Live 320 V plugs lie on the right face of a robot's forearm, under a snap-on shell that anyone can pull off. They need a cover that takes a tool to open. x runs along the forearm, with the wrist axis at 435; z is up from mid-height; heights are off the face.

- Cover x 200 to 345, z ±43. Plugs there stand 20 mm high. The corner below a line from (197, −28) to (235, −43) holds nothing, and stays free for the curve of the shell.
- Cables run on to the wrist axis, into a flanged journal 80 mm across and 5 mm high. It has a free M4 thread at x 469, z 0. The cable liner in its bore ends in a lip 47 mm across.
- Keep off the journal's six M4 screw heads, 7 mm across on a 68 mm circle, the first 30° from the x axis, and off the shell's sockets, 16 mm across, at x 185, 358.5 and 399, z ±31.
- M3 threads at (202, 8), (245, −38), (344, −38) and (344, 38).
- Carry a tool contact plate, 64 × 22 mm, long side upright: back centred at x 377, z 2, height 40, turned 33° toward the wrist. The shell goes on straight over it.
- One 3 mm cable passes to the contacts; IP40.
- A sensor board hangs over x 242 to 282; its screw heads end 25 mm off the face.
- 150 a year.

A box, a neck and a tilted contact seat in one piece would need an awkward mould. At 150 a year it is sintered instead, in a flame-retardant grade of PA12 because of the live plugs, with 2 mm walls.

The box is 23 mm high. That leaves 1 mm over the plugs and 2 mm under the sensor board's screws. A narrower neck, 19 mm high, follows the cables to a round cap over the journal.

A tower of 60 × 18 mm rises from the neck and is cut off at 33° for the contact plate. Its sides stand square to the face, so the shell passes straight over it. With the contacts on this cover, the shell can come off without unplugging the tool supply. The cable enters the tower through a 10 mm rubber seal with a hole of its own size.

Four posts put the M3 heads close to the face. An ear, 4 mm thick, uses the journal's free M4 thread to hold the far end.

The model, in CadQuery:

```python
"""Forearm side cover. Its x is the brief's x, its y the brief's z, and its z the height off the face."""

import math
import cadquery as cq

FOREARM = 435
CLEAR = {3: 3.4, 4: 4.5, 5: 5.5, 6: 6.6, 8: 9}


def outline(corners, wall=0):
    """A level outline through corners (u, v, radius), or with wall the one inside it."""
    face = cq.Face.makeFromWires(cq.Wire.makePolygon([cq.Vector(u, v, 0) for u, v, _ in corners], close=True))
    for u, v, radius in corners:
        face = face.fillet2D(radius, [min(face.Vertices(), key=lambda p: math.hypot(p.X - u, p.Y - v))])
    rim = cq.Workplane("XY").add(face.outerWire()).toPending()
    return rim.offset2D(-wall, "intersection") if wall else rim


def rounded_box(x0, x1, y0, y1, radius):
    return [(x0, y0, radius), (x1, y0, radius), (x1, y1, radius), (x0, y1, radius)]


TRUNNION_D = 80
TRUNNION_THICK = 5
TRUNNION_PCD = 68
CLAMP_FOOT = 4
ENTRY_D, ENTRY_THICK = 10, 5
COVER_WALL, COVER_EDGE, COVER_POST = 2, 5, 9


def hooded(rim, high, wall=0):
    """A cover's outside over a level outline, or with wall the room in it."""
    return rim.extrude(high - wall).faces(">Z").edges().fillet(COVER_EDGE - wall)


FRAME_HALF = 43
FRAME_RIGHT = 60
SIDE_COVER_HIGH, NECK_HALF, NECK_HIGH, NECK_CAP = 23, 13, 19, 26
SIDE_COVER = [(197, FRAME_HALF, 6), (197, -28, 6), (235, -FRAME_HALF, 20), (349, -FRAME_HALF, 6), (349, -18, 3), (380, -18, 6), (380, 18, 6), (349, 18, 3), (349, FRAME_HALF, 6)]
SIDE_COVER_SCREWS = [(202, 8), (245, -38), (344, -38), (344, 38)]
SIDE_COVER_EAR = FOREARM + TRUNNION_PCD / 2  # the ear takes one of the trunnion's threads
SCREW_FLOOR = 4
INSERT_TURN = 33
CONTACT_PITCH = 9.4
INSERT_SUNK = 2
INSERT_THICK = 3
INSERT_WAY = cq.Vector(math.sin(math.radians(INSERT_TURN)), 0, math.cos(math.radians(INSERT_TURN)))
TOWER = (60, 18)
TOWER_TOP = cq.Vector(380, 2, 104 - FRAME_RIGHT) - INSERT_WAY * (INSERT_SUNK + INSERT_THICK)
TOWER_AT = (round(TOWER_TOP.x, 4), round(TOWER_TOP.y, 4))
TOWER_WAY = (TOWER_AT[0], TOWER_AT[1] - 0.5 * CONTACT_PITCH)


def side_cover_body(wall):
    neck = rounded_box(TOWER_AT[0] - 12, FOREARM, -NECK_HALF, NECK_HALF, 6)
    cap = cq.Workplane("XY", origin=(FOREARM, 0, 0)).circle(NECK_CAP - wall)
    return (
        hooded(outline(SIDE_COVER, wall), SIDE_COVER_HIGH, wall)
        .add(hooded(outline(neck, wall), NECK_HIGH, wall))
        .add(hooded(cap, NECK_HIGH, wall))
        .combine()
    )


def tower(wall, low, high):
    length, width = (v - 2 * wall for v in TOWER)
    return cq.Workplane("XY", origin=(*TOWER_AT, low)).slot2D(length, width, 90).extrude(high - low)


def make_side_cover():
    ear = cq.Workplane("XY", origin=(SIDE_COVER_EAR - 3, 0, TRUNNION_THICK)).slot2D(16, 10).extrude(CLAMP_FOOT)
    cover = side_cover_body(0).union(tower(0, 0, 60)).union(ear)

    cover = (
        cover.cut(side_cover_body(COVER_WALL))
        .cut(tower(COVER_WALL, 0, SIDE_COVER_HIGH - COVER_WALL))
        .cut(tower(COVER_WALL, SIDE_COVER_HIGH, 60))
    )

    above_tower = cq.Workplane(cq.Plane(TOWER_TOP, (0, 1, 0), INSERT_WAY)).box(80, 40, 30, centered=(True, True, False))
    trunnion = cq.Workplane("XY", origin=(FOREARM, 0, 0)).circle((TRUNNION_D + 0.6) / 2).extrude(TRUNNION_THICK)
    cover = cover.cut(above_tower).cut(trunnion)

    entry_boss = (
        cq.Workplane("XY", origin=(*TOWER_WAY, SIDE_COVER_HIGH - ENTRY_THICK))
        .circle(ENTRY_D / 2 + COVER_WALL)
        .extrude(ENTRY_THICK)
    )
    posts = cq.Workplane("XY").pushPoints(SIDE_COVER_SCREWS).circle(COVER_POST / 2).extrude(SIDE_COVER_HIGH - COVER_WALL / 2)
    cover = cover.union(entry_boss).union(posts)

    # Sunk seats for M3 cap screws
    top = cq.Workplane("XY", origin=(0, 0, SIDE_COVER_HIGH))
    cover = cover.copyWorkplane(top).pushPoints(SIDE_COVER_SCREWS).cboreHole(CLEAR[3], 6, SIDE_COVER_HIGH - SCREW_FLOOR)
    cover = cover.copyWorkplane(top).pushPoints([TOWER_WAY]).hole(ENTRY_D)
    ear_top = cq.Workplane("XY", origin=(SIDE_COVER_EAR, 0, TRUNNION_THICK + CLAMP_FOOT))
    return cover.copyWorkplane(ear_top).hole(CLEAR[4])


result = make_side_cover()
```
